Under the left belt head of a grinding robot, a hood closes the guard's underside and leads sparks and dust to the rear. Take the contact wheel's axis as datum, with distances rearward and downward. The wheel and the belt's lower run reach 177 mm down. The guard's rear band ends at (1,255, 265). The hood spans 276 mm between a fixed steel wall and a removable door, whose front lower corner lies at (415, 270). A support bar's top face is 285 mm down; its four 6.6 mm holes lie 708 and 752 mm back, 101 and 196 mm from the wall. The wheel must stay open to the work as far back as 300 mm. Quantity: 40 a year.

A long, shallow trough in small numbers calls for sheet: 3 mm S235, laser cut with its holes and bent twice, so no press tool is needed. It is welded to the fixed wall.

The middle lies flat on the support bar, about 105 mm below the belt, and four 6.6 mm holes match the bar's. Behind, the sheet rises 6° to meet the rear band. In front it rises 19°, which narrows the gap below the belt's level at the mouth, where the dust enters, to about 60 mm by the wall and 92 mm by the door.

The mouth begins 321 mm behind the wheel's axis on the wall side, clear of the opening for the work. It slants back to 415 mm on the door side, where the door's own corner ends. That slant makes the hood handed. Both bends have a 3 mm inside radius, equal to the sheet.

CAD program (FreeCAD, mm):

```python
"""Left hood.

y runs rearward and z upward; the contact wheel's axis lies at y = -405, z = -205.
x = 0 is the middle of the hood's width, with the fixed wall at x = 138 and the door at x = -138.
"""

import FreeCAD as App
import Part
from FreeCAD import Vector

CLEAR = {3: 3.4, 4: 4.5, 5: 5.5, 6: 6.6, 8: 9, 10: 11, 12: 13.5, 16: 17.5, 20: 22}


def grid(first, second):
    return [(a, b) for a in first for b in second]


CASE_IN = 466
SIDE_PLATE = 12
FRAME_HALF = 44
SHEET = 3
GUARD_WIDTH = 276
CASE_MID = CASE_IN + SIDE_PLATE + FRAME_HALF
CASE_OUT = CASE_MID + FRAME_HALF + SIDE_PLATE
GUARD_MID = CASE_OUT + SHEET + GUARD_WIDTH / 2


def about(centre, spots):
    return [(centre[0] + a, centre[1] + b) for a, b in spots]


GUARD_REAR = 850
GUARD_UNDER = -490
HOOD = [(GUARD_REAR - 2, -467), (655, GUARD_UNDER + SHEET / 2, 4.5), (50, GUARD_UNDER + SHEET / 2, 4.5), (-84, -443)]
HOOD_SHORT = (10, -475)  # the hood's mouth slants back to here on the outer side
STAY_Y = 325
BAR_SCREWS = (160, 255)


def strip(start, end, path, thickness):
    """Bent sheet: its middle line is thickened and extruded along the bends."""
    points = [Vector(start, *c[:2]) for c in path]
    normals = [Vector(1, 0, 0).cross(b - a).normalize() for a, b in zip(points, points[1:])]
    rails = [[], []]
    for p, m, n in zip(points, normals[:1] + normals, normals + normals[-1:]):
        mitre = (m + n) * (thickness / 2 / (1 + m.dot(n)))
        rails[0].append(p + mitre)
        rails[1].append(p - mitre)
    corners = rails[0] + rails[1][::-1]
    sheet = Part.Face(Part.makePolygon(corners + corners[:1])).extrude(Vector(end - start, 0, 0))

    # both bends turn upward, so the upper side has the smaller radius
    for y, z, radius in path[1:-1]:
        bend = Vector((start + end) / 2, y, z)
        for side in (1, -1):
            edges = [e for e in sheet.Edges
                     if e.CenterOfMass.distanceToPoint(bend) < thickness and (e.CenterOfMass.z - z) * side > 0]
            sheet = sheet.makeFillet(radius - side * thickness / 2, edges)
    return sheet


def make_right_hood():
    half, mouth = GUARD_WIDTH / 2, Vector(0, *HOOD[-1])
    short = Vector(0, *HOOD_SHORT) - mouth
    hood = strip(-half, half, HOOD, SHEET)

    along = (Vector(0, *HOOD[-2][:2]) - mouth).normalize()
    normal = Vector(1, 0, 0).cross(along)
    corners = [(-half, 0), (half, short.Length), (half + 5, -5), (-half - 5, -5)]
    lip = [mouth + Vector(a, 0, 0) + along * b - normal * 5 for a, b in corners]
    hood = hood.cut(Part.Face(Part.makePolygon(lip + lip[:1])).extrude(normal * 10))

    for x, y in about((CASE_MID - GUARD_MID, STAY_Y), grid(BAR_SCREWS, (-22, 22))):
        hood = hood.cut(Part.makeCylinder(CLEAR[6] / 2, 6, Vector(x, y, GUARD_UNDER - 1)))
    return hood


result = make_right_hood().mirror(Vector(0, 0, 0), Vector(1, 0, 0))
Part.show(result)
```
